Under the leaning tubes of a pool cleaner is an open angle in which steps and ladders lodge. This part bridges it and gives when it is hit. Measure forward from the centre of the cleaner's round disc, and up from the floor. The lower end plugs down at 45° into a socket, its tip at 63 forward and 33 up; the upper end plugs up at 45°, its tip at 372 forward and 344 up. Both sockets are 13.3 x 4.3 mm, with side windows that start 0.8 mm from the tip and end at 9.65 mm. The lower socket's mouth is 22 mm from the tip, the upper one's 23.3 mm. The disc is of soft TPU, and reaches 210 mm out and 22 mm up; the tops of its fins rise evenly from 6.5 mm at 146 out to 22 mm at 206 out. Three split, ball-shaped rollers, 27 mm in diameter, 24 mm long and 7.3 mm in bore, close round the part and turn on it. Bumps reach 15 N, straight back, at 335 forward and 146 up. Owners change it by hand, in sun and chlorine. Yearly: 30,000.

The strap must bend under a bump and recover, and its ends must snap and be pinched free. HDPE does both, in a black grade stabilised for sun and chlorine. It is injection moulded in its final curve, parted in the curve's middle plane; at each end a slide that draws along the tab forms the slit.

The section is a flat oval of 19 x 5 mm: thin in the direction of the bumps, wide against twisting. For each roller it changes to a round axle of 6.8 mm, between shoulders 24.5 mm apart, which leaves 0.25 mm of play on every side. The axles have a section modulus of 31 mm3 and the lower tab's neck 32, against the oval's 47. Where the slit ends, a tab's two prongs together have only 17. About three quarters of the moment at the socket's mouth reaches them there, so the lower ones are stressed some 40 % more than the neck. Prongs, neck and axles are the weak places under a bump and need a test. At rest the lowest roller is about 1.6 mm above the disc's highest point. That point is 206 mm out, though; the roller's middle is 194 mm out, where the fins are about 19 mm high, so it must sink about 4 mm to touch them. Reckoned as clamped at both ends, in HDPE of 900 MPa, the strap would sink there by roughly 10 mm under 15 N, so a bump of some 6 N already brings the roller down on the disc. The disc is soft and the roller can roll on it, but the bump test must be made with the disc in place and show that neither is harmed.

Each end is a tab of 13 x 4 mm with a slit 6 mm wide and 19.5 mm deep. Its two prongs carry barbs that catch about 0.7 mm behind the windows' edges. Pinching them strains the prongs by roughly 4 to 6 %, which HDPE allows and a stiff plastic would not.

The part in CadQuery (millimetres):

```python
"""Bumper strap. x = 0 is the disc's centre and z = 0 the floor; forward is -x."""

import math
import cadquery as cq


def sin(degrees):
    return math.sin(math.radians(degrees))


def cos(degrees):
    return math.cos(math.radians(degrees))


def tan(degrees):
    return math.tan(math.radians(degrees))


SIDES = (1, -1)
DRAFT = 1
TUBE_SLOPE, TUBE_ORIGIN = 45, (30, 0, 6)
TUBES = cq.Plane(TUBE_ORIGIN, xDir=(sin(TUBE_SLOPE), 0, cos(TUBE_SLOPE)), normal=(-cos(TUBE_SLOPE), 0, sin(TUBE_SLOPE)))


def beside_tubes(offset, station):
    """x and z of a place: station is its distance up along the tubes' middle line, offset its distance square to that line, backward and up."""
    place = TUBES.toWorldCoords((offset, 0, station))
    return place.x, place.z


SLOT_OFFSET = -47
SLOT_BOTTOM = 85
STRAP_WIDTH, STRAP_THICK = 19, 5
TAB_WIDTH, TAB_THICK, TAB_LENGTH, TAB_PLAY, TAB_BARB, TAB_CATCH, TAB_RAMP = 13, 4, 27, 0.15, 0.8, 9.5, 3.2
FORK_SLIT, FORK_DEPTH, WINDOW_FROM = 6, 19.5, 0.8
CLIP_OFFSET = -45.5
CLIP_FROM = 500
STRAP_END = 523.5
STRAP_START, STRAP_FROM = SLOT_BOTTOM + 0.05, 110
STRAP_BENDS = [(beside_tubes(SLOT_OFFSET, 123), 16), ((-162, 35), 40), ((-238, 40), 55), ((-301, 86), 100), ((-341, 154), 200), ((-355, 251), 300), (beside_tubes(CLIP_OFFSET, 494), 12)]
ROLLER_XS = (-139, -194, -265)
ROLLER_R = 13.5
ROLLER_HALF = 12
ROLLER_PLAY = 0.25
AXLE_D, AXLE_BLEND = 6.8, 5


def turned(points, place):
    """The solid that a profile of (radius, height) points sweeps about the z axis of a place."""
    solid = cq.Workplane("XZ").polyline(points).close().revolve(360, (0, 0, 0), (0, 1, 0))
    return solid.val().moved(cq.Location(place))


LOWER_TAB = cq.Plane(TUBES.toWorldCoords((SLOT_OFFSET, 0, STRAP_START)), TUBES.xDir, TUBES.zDir)
UPPER_TAB = cq.Plane(TUBES.toWorldCoords((CLIP_OFFSET, 0, STRAP_END)), TUBES.xDir, TUBES.zDir * -1)


def roller_place(x):
    """The plane at a roller's middle; its z axis runs along the strap."""
    corners = [corner for corner, _ in STRAP_BENDS]
    (x0, z0), (x1, z1) = next((a, b) for a, b in zip(corners, corners[1:]) if a[0] > x > b[0])
    return cq.Plane((x, 0, z0 + (z1 - z0) * (x - x0) / (x1 - x0)), xDir=(0, 1, 0), normal=(x1 - x0, 0, z1 - z0))


def strap_path():
    """The strap's middle line, with an arc at each bend."""
    corners = [cq.Vector(*corner) for corner, _ in STRAP_BENDS]
    start = cq.Vector(*beside_tubes(SLOT_OFFSET, STRAP_FROM))
    end = cq.Vector(*beside_tubes(CLIP_OFFSET, CLIP_FROM))
    points = [start, *corners, end]
    path = cq.Workplane("XZ").moveTo(start.x, start.y)
    for before, corner, after, (_, radius) in zip(points, corners, points[2:], STRAP_BENDS):
        back, ahead = (before - corner).normalized(), (after - corner).normalized()
        reach = radius / math.tan(back.getAngle(ahead) / 2)
        arc_start, arc_end = corner + back * reach, corner + ahead * reach
        path = path.lineTo(arc_start.x, arc_start.y).tangentArcPoint((arc_end.x, arc_end.y), relative=False)
    return path.lineTo(end.x, end.y).wire()


def fork_slit():
    """The slit that parts a tab into two springy prongs; it opens toward the tip."""
    root = FORK_DEPTH - FORK_SLIT / 2
    mouth = FORK_SLIT / 2 + root * tan(DRAFT)
    return (
        cq.Workplane("YZ")
        .workplane(offset=-TAB_THICK / 2)
        .moveTo(FORK_SLIT / 2, root)
        .lineTo(mouth, 0)
        .lineTo(-mouth, 0)
        .lineTo(-FORK_SLIT / 2, root)
        .threePointArc((0, FORK_DEPTH), (FORK_SLIT / 2, root))
        .close()
        .extrude(TAB_THICK)
    )


def strap_tab(tip):
    """A flat, forked end of the strap, with a barb on each prong."""
    edge, crest = TAB_WIDTH / 2, TAB_WIDTH / 2 + TAB_PLAY + TAB_BARB
    half = (
        cq.Workplane("XZ", origin=(0, 0, TAB_LENGTH / 2))
        .sketch()
        .rect(TAB_THICK, TAB_LENGTH)
        .vertices()
        .fillet(1)
        .finalize()
        .extrude(edge, taper=DRAFT)
    )
    tab = half.union(half.mirror("XZ"))
    barb_half = TAB_THICK / 2 - 0.5
    for side in SIDES:
        barb = (
            cq.Workplane("YZ")
            .workplane(offset=-barb_half)
            .polyline([(side * (edge - 1), TAB_CATCH), (side * crest, TAB_CATCH), (side * crest, TAB_RAMP), (side * (edge - 0.2), WINDOW_FROM), (side * (edge - 1), WINDOW_FROM)])
            .close()
            .extrude(2 * barb_half)
        )
        tab = tab.union(barb)
    return tab.cut(fork_slit()).val().moved(cq.Location(tip))


strap = (
    cq.Workplane(cq.Plane(TUBES.toWorldCoords((SLOT_OFFSET, 0, STRAP_FROM)), (0, 1, 0), TUBES.zDir))
    .ellipse(STRAP_WIDTH / 2, STRAP_THICK / 2)
    .sweep(strap_path(), transition="transformed")
)
# An axle for each roller
for x in ROLLER_XS:
    place = roller_place(x)
    gap = (
        cq.Workplane(cq.Plane(place.origin, place.zDir, place.xDir))
        .rect(2 * (ROLLER_HALF + ROLLER_PLAY), ROLLER_R)
        .extrude(STRAP_WIDTH, taper=-DRAFT)
    )
    strap = strap.cut(gap.union(gap.mirror("XZ")))
    end = ROLLER_HALF + ROLLER_PLAY + 0.2
    strap = strap.union(turned([(0, -end - AXLE_BLEND), (STRAP_THICK / 2 - 0.5, -end - AXLE_BLEND), (AXLE_D / 2, -end), (AXLE_D / 2, end), (STRAP_THICK / 2 - 0.5, end + AXLE_BLEND), (0, end + AXLE_BLEND)], place))
strap = strap.union(strap_tab(LOWER_TAB)).union(strap_tab(UPPER_TAB))

result = strap
```
